Your part is what the user's hand pushes on a shoulder press. It joins a lever arm made of flat-oval tube, 40 mm wide across its flat sides, with 3 mm walls.

Take the arm's pivot and middle plane as datum: X along the arm, Z sideways, negative towards the user. The hand's centre must be at X 720, Z -223, in the plane through the arm's mid-height. The grip runs forward and inward, 35° from the arm's length, and should be 28 to 36 mm thick. The arm ends at X 739, and an end cap fills its last 12 mm.

The hand pushes with up to 600 N, square to that plane. Nothing may stand out from the arm's outer side. Sweat and disinfectant reach every surface. A bought plug closes the free end, and a separate steel disc, 25.1 mm across and 5 mm thick, is welded into the root's mouth. Quantity: 400 a year, half of them for the opposite arm.

One bent tube can be root and grip at once. I choose 31.75 x 3 mm in S355, which is comfortable to hold. At the arm's inner face the hand's lever is 205 mm, so the tube sees 600 × 205/1,783 = 69 MPa.

A weld to one thin wall would have to take that moment alone. The tube therefore passes through both walls and is welded to each, and they share it as a couple of 3.3 to 3.9 kN over 37 mm. Its root is mitred flush with the arm's outer face, where the disc shuts it against sweat and disinfectant and the welds are ground flush.

The root leaves the arm at X 691, raked 20° back towards the pivot. A single 75° bend then turns the grip to its 35°, with the hand only 29 mm beyond the root. The bend's radius is 95 mm, three diameters, and the straights on either side, 77 mm at the grip, give the bender's clamp a hold. Powder coat covers it after welding.

The model, in OpenSCAD:

```openscad
// Handle.

$fn = 192;
eps = 0.01;

ARM = [100, 40, 3, 20];
HANDLE_AT = 691;
HANDLE_D = 31.75;
HANDLE_WALL = 3;
HANDLE_R = 95;
HANDLE_RAKE = 20;
HANDLE_BEND = 75;
HANDLE_ROOT = 82;
HANDLE_GRIP = 77;
HANDLE_IN = 50;
HANDLE_WAY = [-sin(HANDLE_RAKE), 0, -cos(HANDLE_RAKE)];
HANDLE_START = [HANDLE_AT, 0, -ARM[1] / 2] - HANDLE_WAY * HANDLE_IN;

// Round bar along the handle's path, from the origin down; over lengthens both ends
module bar(d, over = 0) {
    root = HANDLE_IN + HANDLE_ROOT;

    translate([0, 0, -root - eps])
        cylinder(d = d, h = root + eps + over);

    translate([HANDLE_R, 0, -root]) {
        rotate([90, 0, 0])
            rotate([0, 0, 180])
                rotate_extrude(angle = HANDLE_BEND)
                    translate([HANDLE_R, 0])
                        circle(d = d);

        rotate([0, -HANDLE_BEND, 0])
            translate([-HANDLE_R, 0, -HANDLE_GRIP - over])
                cylinder(d = d, h = HANDLE_GRIP + over + eps);
    }
}

module handle() {
    translate(HANDLE_START)
        rotate([0, HANDLE_RAKE, 0])
            difference() {
                bar(HANDLE_D);
                bar(HANDLE_D - 2 * HANDLE_WALL, over = 1);
            }
}

// Trim the root flush with the arm's outer face
module above() {
    translate([HANDLE_AT - 100, -50, ARM[1] / 2])
        cube([200, 100, 100]);
}

difference() {
    handle();
    above();
}
```
